A quadcopter's computer is two stacked boards, 87 mm long. This part grips one long edge of the stack, fixes it to two posts and protects it when the craft lands upside down. Heights are from the post tops, lengths from the middle of the boards.

- The carrier board lies from 5.4 to 7 mm; the module with its heat plate from 15 to 22.6 mm.
- M3 x 30 screws at ±39.5 mm pass through holes in both boards, 4 mm inside their edge, and need 4.8 mm in the posts.
- USB plugs come out sideways under the carrier, up to 23 mm from the middle.
- The connector between the boards lies along one long edge, up to 32 mm from the middle.
- The heat plate may reach 80 °C and needs air.
- Upside down, 50 N presses on the highest point, and a level floor must stay at least 8 mm off the heat plate.
- Ten are needed a year.

At 80 °C PETG would soften, so this is ABS. It is printed lying on its inner side, and the layers run round the arch instead of across it.

The piece is 9 mm thick and slides onto the boards from the side. Its slots have 0.3 mm of play, taken up by small ribs which the boards shave to fit, so the screws clamp without rattle. The screw seats lie at 25.2 mm, which puts 4.8 mm of each screw into its post.

Between the ends a 67 mm opening leaves room for the connector, for the USB plugs and for air. The arch above it rises to 33.5 mm, 10.9 mm over the heat plate. It is weakest at its ends, 3.8 mm deep and 7.5 mm wide. Held stiffly there, under 50 N it sees at most 50 x 67 / 8 = 420 N mm over 18 mm³, or 23 MPa. Cold ABS bears that, but at 80 °C only about 20 MPa of its strength is left, and the ends may yield a little. The crown, 9.7 mm deep, then carries the load without their stiffness: 50 x 67 / 4 = 840 N mm over 118 mm³, or 7 MPa, which ABS bears hot too. The arch can sink only 1.2 mm before it rests on the heat plate, and that still keeps the floor 9.7 mm off.

The model, in OpenSCAD:

```openscad
// Guard. Slides onto the long edge of module and carrier; +x is its outer side.

$fn = 96;
eps = 0.01;

PCB = 1.6;
LEAD_IN = 0.4;
M3_CLEAR = 3.4;
MODULE_L = 87;
MODULE_HOLE_Y = 39.5;
CARRIER_Z = 5.4;
MATED_H = 8;  // the module's 400-way connector mates at 8 between the boards
HEAT_PLATE_T = 6;
MODULE_Z = CARRIER_Z + PCB + MATED_H;
MODULE_TOP = MODULE_Z + PCB + HEAT_PLATE_T;
GUARD_T = 9;
GUARD_CROWN = 33.5;
GUARD_SHOULDER = 27;
GUARD_KNEE = 21;
GUARD_END = 49.5;
GUARD_TOE = 46.5;
GUARD_FLAT = 45;
GUARD_ARCH = 35;
GUARD_OPEN = 33.5;
GUARD_EDGE = 1.5;
ARCH_SET_IN = 1.5;
ARCH_GAP = 1.2;
SLOT_PLAY = 0.3;
CRUSH_W = 1.2;  // ribs in the slots
CRUSH_PITCH = 5.6;
GUARD_BORE = 6.2;
GUARD_BORE_H = 1.8;

SLOT_L = MODULE_L + 2 * SLOT_PLAY;
ARCH_RISE = GUARD_CROWN - GUARD_SHOULDER;
ARCH_R = (pow(GUARD_ARCH, 2) + pow(ARCH_RISE, 2)) / (2 * ARCH_RISE);
ARCH_ANGLE = asin(GUARD_ARCH / ARCH_R);
ARCH_STEPS = 24;  // per half

end = [
    [GUARD_ARCH, GUARD_SHOULDER],
    [GUARD_FLAT, GUARD_SHOULDER],
    [GUARD_END, GUARD_KNEE],
    [GUARD_TOE, 0],
    [GUARD_OPEN, 0]
];

// extrudes a [y, z] profile along x, centred on x = 0
module across(t) {
    rotate([90, 0, 90])
        linear_extrude(t, center = true)
            children();
}

module outline() {
    arch = [
        for (i = [1 - ARCH_STEPS : ARCH_STEPS - 1])
            let (a = ARCH_ANGLE * i / ARCH_STEPS)
                [ARCH_R * sin(a), GUARD_CROWN - ARCH_R + ARCH_R * cos(a)]
    ];
    polygon(concat(arch, end, [for (i = [len(end) - 1 : -1 : 0]) [-end[i][0], end[i][1]]]));
}

// the sloping end faces, run on past the top and the bottom of the guard
module end_slopes() {
    high = [GUARD_END - 3 * (GUARD_END - GUARD_FLAT), GUARD_KNEE + 3 * (GUARD_SHOULDER - GUARD_KNEE)];
    low = [2 * GUARD_TOE - GUARD_END, -GUARD_KNEE];
    polygon([
        high, [GUARD_END, GUARD_KNEE], low,
        [-low[0], low[1]], [-GUARD_END, GUARD_KNEE], [-high[0], high[1]]
    ]);
}

module blank() {
    intersection() {
        across(GUARD_T) outline();
        // chamfers the ends on both sides
        hull() {
            across(GUARD_T - 2 * GUARD_EDGE) end_slopes();
            across(GUARD_T) offset(delta = -GUARD_EDGE) end_slopes();
        }
    }
}

module openings() {
    across(GUARD_T + 2 * eps) {
        square([2 * GUARD_OPEN, 2 * (MODULE_TOP + ARCH_GAP)], center = true);
        for (slot = [[CARRIER_Z, CARRIER_Z + PCB], [MODULE_Z, MODULE_TOP]])
            translate([-SLOT_L / 2, slot[0]])
                square([SLOT_L, slot[1] - slot[0] + SLOT_PLAY]);
    }
    // lead-ins at the mouths of the slots
    for (z = [CARRIER_Z, CARRIER_Z + PCB + SLOT_PLAY, MODULE_Z])
        translate([-GUARD_T / 2, 0, z])
            rotate([90, 0, 0])
                cylinder(r = LEAD_IN, h = SLOT_L, center = true, $fn = 4);
}

// the boards shave these ribs to fit, and the screws clamp through them
module crush_ribs() {
    for (z = [CARRIER_Z + PCB, MODULE_TOP], hole = [-1, 1], rib = [-1, 1])
        translate([
            -GUARD_T / 2 + 2 * LEAD_IN,
            hole * MODULE_HOLE_Y + rib * CRUSH_PITCH / 2 - CRUSH_W / 2,
            z
        ])
            cube([GUARD_T - 2 * LEAD_IN, CRUSH_W, SLOT_PLAY + eps]);
}

// the arch stands back from the module's edge
module arch_set_in() {
    outer = GUARD_ARCH + 1;
    inner = outer - ARCH_SET_IN / tan(30);
    x = GUARD_T / 2;
    translate([0, 0, MODULE_TOP])
        linear_extrude(GUARD_CROWN)
            polygon([
                [x - ARCH_SET_IN, -inner], [x, -outer], [x + eps, -outer],
                [x + eps, outer], [x, outer], [x - ARCH_SET_IN, inner]
            ]);
}

module screw_hole() {
    translate([0, 0, -eps])
        cylinder(d = M3_CLEAR, h = GUARD_SHOULDER + 2 * eps);
    translate([0, 0, GUARD_SHOULDER - GUARD_BORE_H])
        cylinder(d = GUARD_BORE, h = GUARD_BORE_H + eps);
}

module guard() {
    difference() {
        union() {
            difference() {
                blank();
                openings();
            }
            crush_ribs();
        }
        arch_set_in();
        for (y = [-MODULE_HOLE_Y, MODULE_HOLE_Y])
            translate([0, y, 0])
                screw_hole();
    }
}

guard();
```
